A long, thin lifting spring in a tug's tow pin must not buckle, so 400 guides a year are needed to stand inside it. The spring is 15.8 mm inside and 200 mm long when free, and rests on a 4 mm steel base plate with a 6.6 mm hole on the axis. Above the plate, the pin's 21 mm bore surrounds the spring from 1 to 96 mm when lowered and from 46 to 141 mm when raised; the guide carries no load but rubs on the coils at every stroke, without grease.

Raised, the pin leaves the lowest 46 mm of the spring bare, and there it would bow out. The guide must bridge that length and reach well into the bore. At 70 mm it overlaps the raised pin by 24 mm, and it stays 26 mm below the bore's end when the pin is down.

Acetal slides dry on steel and does not score the coils. A 14 mm rod is a stock size and leaves 0.9 mm all round inside the spring, so it is simply sawn and faced.

The top 5 mm taper to 10 mm, so the coils do not catch as the spring is put on or works. An M6 thread, 14 mm deep, takes one screw through the base plate.

CAD program (CadQuery, mm):

```python
"""Spring mandrel."""

import math
import cadquery as cq

MANDREL_D, MANDREL_L = 14, 70
PITCH = {3: 0.5, 4: 0.7, 5: 0.8, 6: 1, 8: 1.25}
CORE = {3: 2.5, 4: 3.3, 5: 4.2, 6: 5, 8: 6.8}  # tap drills


def turned(points):
    """A turned piece, from the (diameter, z) of its half section."""
    return (
        cq.Workplane("XZ")
        .polyline([(d / 2, z) for d, z in points])
        .close()
        .revolve(360, (0, 0, 0), (0, 1, 0))
    )


def tapped(m, depth):
    """A blind thread, drilled three pitches deeper, up from z = 0."""
    core = CORE[m]
    drilled = depth + 3 * PITCH[m]
    point = core / 2 / math.tan(math.radians(59))
    return turned([(0, 0), (m, 0), (m, depth), (core, depth), (core, drilled), (0, drilled + point)])


ROD_THREAD = 14
MANDREL = [(MANDREL_D - 1, 0), (MANDREL_D, 0.5), (MANDREL_D, MANDREL_L - 5), (MANDREL_D - 4, MANDREL_L)]

mandrel = turned([(0, 0), *MANDREL, (0, MANDREL_L)]).cut(tapped(6, ROD_THREAD))

result = mandrel
```
